Under a welded fixture table sits the plate by which it bolts to its turning drive. Datum: the table's axis, in the plate's lower face.
- Drive below: flat face 222 mm across, with a 92 mm spigot 4 mm high, a 10 mm dowel at (0,76), and eight M8 threads at (±25,±75) and (±75,±25).
- Above: four ribs, 10 mm thick, centred on x = ±100 and y = ±100, welded on.
- The screws go in from above, through 16 mm bores in the table's top.
- Load: 420 kg of work and the table itself; 900 N m of torque at peak.
- 271 A of welding current passes from the table into the drive's face.
- The table must run true after welding and go back to the same place.
- 300 a year.

This plate sets how true the table runs, so its working surfaces are made after welding. I laser-cut it from S355 and weld it to the ribs. Then the lower face is ground to leave 17.5 mm, and the 92 mm bore and the dowel hole are cut from below.

It is 240 mm square. The ribs' outer faces lie 105 mm from the axis, which leaves 15 mm outside them for the weld.

The eight screws sit about 79 mm out, so peak torque puts 900 / 0.079 / 8 = 1.4 kN on each, carried by friction. Their heads stay inside the ribs, straight below the bores through which the driver comes.

The bore centres the plate on the spigot, and has a lead-in so that a heavy table finds it. The dowel fixes the angle. The face stays bare and oiled, because paint would stop the current.

CAD program (FreeCAD, mm):

```python
"""Hub plate."""

import FreeCAD as App
import Part
from FreeCAD import Vector

CLEAR = {3: 3.4, 4: 4.5, 5: 5.5, 6: 6.6, 8: 9, 10: 11, 12: 13.5, 16: 18}


def grid(xs, ys):
    return [(x, y) for x in xs for y in ys]


def both(v):
    return -v, v


LEAD = 0.5  # lead-in chamfer of seats
SKIM = 0.5  # ground off a plate's face once its weldment is whole
SLIP = 0.02  # on a hole or slot that slides over a dowel or key
BIG_DOWEL = (10, 30)
TABLE_AT = grid(both(25), both(75)) + grid(both(75), both(25))  # under bores of the top, which the driver passes
TABLE_DOWEL = (0, 76)
HUB_PLATE = 240
HUB_THICK = 18 - SKIM
HUB_PILOT = 92  # cut from below, where the drive's spigot enters


def rod(d, x, y):
    return Part.makeCylinder(d / 2, HUB_THICK, Vector(x, y, 0))


def hub_plate_blank():
    blank = Part.makeBox(HUB_PLATE, HUB_PLATE, HUB_THICK, Vector(-HUB_PLATE / 2, -HUB_PLATE / 2, 0))
    corners = [e for e in blank.Edges if e.BoundBox.ZLength > HUB_THICK / 2]
    return blank.makeFillet(15, corners)


pilot = rod(HUB_PILOT, 0, 0)
lead_in = Part.makeCone(HUB_PILOT / 2 + LEAD, HUB_PILOT / 2, LEAD)
holes = [rod(CLEAR[8], x, y) for x, y in TABLE_AT]
dowel = rod(BIG_DOWEL[0] + SLIP, *TABLE_DOWEL)

plate = hub_plate_blank().cut(pilot).cut(lead_in)
for hole in holes + [dowel]:
    plate = plate.cut(hole)

result = plate.removeSplitter()
Part.show(result)
```
